- Closes the end of a fan's flat outlet duct and turns the stream of air and paper shred upward into a hose.
- Datum: the duct's floor, and the end of its side walls.
- Duct: 130 mm wide and 85 mm high inside. The floor runs on past the end of the side walls; the roof ends with them.
- Outlet: a round hole of 122 mm in the duct's roof, centred across the width, with its centre 70 mm before the end.
- Needed: 150 a year.
- Flow: about 800 m³/h (estimate, to be tested), carrying dry paper, card and chips of discs and cans. Nothing may collect in the corner, since a blocked duct stops the machine's output.
- Pressure: 1.2 kPa at most.

With a plain end wall, shred would settle in the square corner under the outlet. At the estimated flow the air arrives at 800 / 3,600 / (0.13 x 0.085) = 20 m/s, so a slope can use that speed to send the shred upward.

The part is one strip of 3 mm S235, laser-cut and folded twice by 45 degrees. It needs no tool of its own. A flat foot of about 33 mm lies on the duct's floor. The slope starts under the middle of the outlet and climbs at 45 degrees, and a short upright then meets the roof.

The upright's inner face stands 7 mm before the duct's end. The hole's rear edge is at 9 mm, so behind its middle only a 2 mm ledge of roof remains for shred to strike. Behind the upright 4 mm of side wall stands free, which leaves room to weld from outside.

The strip is 130 mm wide and fills the duct, so no shred gets past its sides.

CAD program (build123d, mm):

```python
"""Fan ramp. The duct's floor is z = 0, its side walls end at y = 500, and x = 0 is the middle of its width."""

from build123d import *

FAN_H = 90
FAN_T = 3
MOUTH = 130
DUCT_END = 500
FAN_GASKET_GAP = 2
FAN_WALL_H = FAN_H - FAN_T - FAN_GASKET_GAP
RAMP = (100, 65)


def strip(middle, t, bend=1):
    """Section of a sheet t thick, folded along the points of its middle line with an inside radius of bend times t."""
    points = [Vector(p) for p in middle]
    ways = [(b - a).normalized() for a, b in zip(points, points[1:])]
    turns = list(zip(ways[:1] + ways, ways + ways[-1:]))
    lefts = [Vector(-(a + b).Y, (a + b).X) * (t / 2 / (1 + a.dot(b))) for a, b in turns]
    with BuildSketch() as section:
        Polygon(*[p - n for p, n in zip(points, lefts)], *[p + n for p, n in zip(points, lefts)][::-1], align=None)
        for p, n, (a, b) in list(zip(points, lefts, turns))[1:-1]:
            inward = n if a.cross(b).Z > 0 else -n
            fillet(section.vertices().sort_by_distance(p + inward)[0], bend * t)
            fillet(section.vertices().sort_by_distance(p - inward)[0], (bend + 1) * t)
    return section.sketch


def folded(middle, t, width):
    """A folded strip: its middle line lies in y and z, its width along x."""
    with BuildPart() as piece:
        extrude(Plane.YZ * strip(middle, t), amount=width / 2, both=True)
    return piece.part


end = DUCT_END - FAN_T / 2 - 4

result = folded([(end - RAMP[0], FAN_T / 2), (end - RAMP[1], FAN_T / 2), (end, RAMP[1] + FAN_T / 2), (end, FAN_WALL_H)], FAN_T, MOUTH)
```
